The hand lever of a hydraulic pump swings about a 6.95 mm pin, and this piece holds that pin 24.3 mm above a flat on the pump's body. Pumping at full pressure tries to pull it straight out of the body with 3.25 kN. The body has a plain hole for it, 10 mm in diameter and 14.5 mm deep. The lever is a channel, 13.2 mm wide inside, whose back passes 13.7 mm from the pin's centre as it swings through 37°. Along the lever, 19.5 mm from this hole's axis, a gland with a 15.9 mm hexagon stands 4 to 8 mm above the flat, and a spanner must reach it. Some 4,000 a year are wanted, for outdoor use.

A press fit alone is a poor answer to a pull that comes with every stroke. The shank is 10.03 mm in diameter, pressed 13 mm deep, and a 4 mm dowel crosses it 7 mm below the flat. In double shear the dowel sees 3,250/25.1 = 129 MPa even if the press fit does nothing.

The block above is sawn from 15.9 x 12.7 mm flat bar of 42CrMo4. The bar's own thickness leaves 0.25 mm on each side in the lever, so those faces need no milling. It ends 6.7 mm above the pin's centre. Its top corners are then 10.4 mm from the pin and pass under the lever's back.

Over the lowest 8.5 mm the block is milled to a neck 11 mm wide, which leaves nearly 5 mm beside the gland's hexagon for a spanner. A relief under the block lets it sit flat on the body.

The part in CadQuery (millimetres):

```python
"""Pivot post."""

import cadquery as cq

FLAT = 24.5
DOWEL_HOLE = 3.98
POST_PIN_AT = (17.5, -15)
PIVOT_Y = 48.8
BAR_W, BAR_T, NECK_W, NECK_TOP = 15.875, 12.7, 11, 33
POST_SHANK = [(9.5, -13), (10.03, -12), (10.03, 0)]  # pressed into the body and pinned
POST_RELIEF = (9.5, -1.3, 1.3)
LEVER_HOLE = 7
POST_TOP = PIVOT_Y + 6.7
UPRIGHT = (True, True, False)


def spun(points):
    """The solid that an outline sweeps about z."""
    half = [(0, points[0][1]), *[(d / 2, z) for d, z in points], (0, points[-1][1])]
    return cq.Workplane("XZ").polyline(half).close().revolve(360, (0, 0), (0, 1))


def groove(d, z, width):
    return cq.Workplane("XY", origin=(0, 0, z)).circle(d / 2 + 6).circle(d / 2).extrude(width)


neck = cq.Workplane("XY").box(NECK_W, BAR_T, NECK_TOP - FLAT, centered=UPRIGHT)
head = cq.Workplane("XY", origin=(0, 0, NECK_TOP - FLAT)).box(
    BAR_W, BAR_T, POST_TOP - NECK_TOP, centered=UPRIGHT
)
shank = spun(POST_SHANK).cut(groove(*POST_RELIEF))

holes = (
    cq.Workplane("XZ")
    .moveTo(0, PIVOT_Y - FLAT)
    .circle(LEVER_HOLE / 2)
    .moveTo(0, POST_PIN_AT[0] - FLAT)
    .circle(DOWEL_HOLE / 2)
    .extrude(BAR_T, both=True)
)

result = neck.union(head).union(shank).cut(holes)
```
